Background: a small petrol tank lies on its side on a vibrating engine mount. Its shell is a stainless steel 304 tube, 89 mm outside with a 1 mm wall. This part closes the rear end.

From the tube's axis:
- A 12 mm threaded boss passes through, 33 mm below the axis. It carries the pick-up pipe, which runs along the bottom of the tank, and a hose elbow.
- The elbow is screwed in tight with a spanner.
- The tank is vented, and leak-tested once at 0.2 bar.
- Petrol inside, disinfectant outside; no seal that can age.
- 100 tanks a year.

With no ageing seal allowed, the end is welded on, so it takes the tube's own material, stainless steel 304. At 100 a year a flat laser-cut disc needs no tool, where a dished end would.

The disc is 89 mm across, flush with the tube, so the seam runs round an outside corner that a torch reaches easily.

It is 3 mm thick. In the leak test it bears, taken as loosely held at its edge, 1.24 × 0.02 × 43.5² / 3² = 5 MPa. The thickness is there for the boss, which must not twist a thin end when the elbow is tightened.

The boss gets a 12.2 mm hole. Its edge stays 4.4 mm inside the tube's wall, which leaves room for both welds.

The model, in CadQuery:

```python
"""Petrol back."""

import cadquery as cq

RIB_T = 3
BOSS_D = 12
PETROL_D = 89
PETROL_PORT = -33

result = (
    cq.Workplane("XY")
    .circle(PETROL_D / 2)
    .extrude(RIB_T)
    .faces(">Z")
    .workplane(origin=(0, 0, RIB_T))
    .pushPoints([(0, PETROL_PORT)])
    .hole(BOSS_D + 0.2)
)
```
